An upright shaft carries the drive of a window robot's pad from a worm wheel down to the pad. Heights are from the upper face of the pad's steel hub, positive away from the glass.

- Hub: from −4.5 to 0, bore 7 mm with two flats 5.2 apart. An M3 × 10 screw, its head seated at −7.5, pulls wheel and hub up against the shaft.
- A loose thrust washer, 1.6 thick, lies on the hub.
- Two plain bushes of 8 mm bore: from 1.6 to 8.6, and from 25.5 to 32.5. The space above ends at 33.2. The lower bush sits in a hole of 11.92 mm in a floor whose upper face is at 9.0; what comes down on the bush must enter that hole.
- Worm wheel: plastic hub from 11 to 25, bore 9.92 mm, pushed on from above.
- Torque 1.8 N m at stall, both ways, with 78 N sideways at the teeth.
- The screw, however tight, mustn't clamp washer and bush.
- Damp air, no upkeep; 100,000 a year.

Damp air and plain bushes ask for a rustproof, smooth journal, and the volume asks for free cutting, hence 303 stainless. Turning, tapping and knurling are done in one chucking; then the flats are milled and the journals ground to 7.94 mm, which leaves 0.06 mm in the bushes.

The hub is pulled up against the step where the 6.9 mm nose meets the lower journal. A collar of 11.4 mm begins at 9.0, while the lower bush ends at 8.6. That leaves 0.4 mm of end play, so the screw clamps hub to shaft and never the washer.

On the collar sits the worm wheel, pressed on a knurled 10 mm seat that takes the torque. The upper journal is smaller than the wheel's bore, so the wheel passes over it without scoring it.

Two flats 5.1 mm apart drive the hub. The M3 thread is 9 mm deep, and the screw uses 6.7 mm of it.

The part in build123d (millimetres):

```python
"""Output shaft. The worm wheel's seat is knurled. The hub's upper face, the brief's zero, is at z = 15 here."""

from build123d import *

HUB_Z = 10.5
HUB_TOP = 15
WORM_Z = 30
GEAR_W = 8
GEAR_HUB = (WORM_Z - GEAR_W / 2, 40)
JOURNAL_D, COLLAR_D, SEAT_D, RUNNING = 8, 11.4, 10, 0.06
NOSE_D, NOSE_FLATS, NOSE_PLAY = 7, 5.2, 0.1
BUSH_L = 7
WASHER_T = 1.6
COLLAR_GAP = 0.4
LOWER_BUSH = HUB_TOP + WASHER_T
SHAFT_FOOT, SHAFT_SHOULDER, SHAFT_TOP = HUB_Z + 0.3, LOWER_BUSH + BUSH_L + COLLAR_GAP, 46.5
UP = (Align.CENTER, Align.CENTER, Align.MIN)
CUT = Mode.SUBTRACT
BOTH = (1, -1)


def disc(d, z0, z1, at=((0, 0),), mode=Mode.ADD):
    """Plain cylinders between two heights."""
    with Locations([(x, y, min(z0, z1)) for x, y in at]):
        Cylinder(d / 2, abs(z1 - z0), align=UP, mode=mode)


def lathe(*points, mode=Mode.ADD):
    """Revolves a profile of (radius, z) about Z."""
    with BuildSketch(Plane.XZ) as profile:
        with BuildLine():
            Polyline(*points, close=True)
        make_face()
    revolve(profile.sketch, Axis.Z, mode=mode)


def shaft_profile(stock=0):
    """Radius and height, from the foot up; stock stands on the two journals."""
    nose, journal, seat = (NOSE_D - NOSE_PLAY) / 2, (JOURNAL_D - RUNNING) / 2 + stock, SEAT_D / 2
    return [(nose - 0.4, SHAFT_FOOT), (nose, SHAFT_FOOT + 0.4), (nose, HUB_TOP), (journal, HUB_TOP), (journal, SHAFT_SHOULDER),
            (COLLAR_D / 2, SHAFT_SHOULDER), (COLLAR_D / 2, GEAR_HUB[0]), (seat, GEAR_HUB[0]), (seat, GEAR_HUB[1] - 0.4), (seat - 0.4, GEAR_HUB[1]),
            (journal, GEAR_HUB[1]), (journal, SHAFT_TOP - 0.5), (journal - 0.5, SHAFT_TOP)]


SHAFT_FLAT, SHAFT_THREAD, SHAFT_DRILL = (NOSE_FLATS - NOSE_PLAY) / 2, 9, 11.5

with BuildPart() as shaft:
    lathe((0, SHAFT_FOOT), *shaft_profile(), (0, SHAFT_TOP))
    with Locations([(0, side * (SHAFT_FLAT + 2), SHAFT_FOOT) for side in BOTH]):
        Box(SEAT_D, 4, HUB_TOP - SHAFT_FOOT, align=UP, mode=CUT)
    disc(3, SHAFT_FOOT, SHAFT_FOOT + SHAFT_THREAD, mode=CUT)  # M3
    disc(2.5, SHAFT_FOOT, SHAFT_FOOT + SHAFT_DRILL, mode=CUT)

result = shaft.part
```
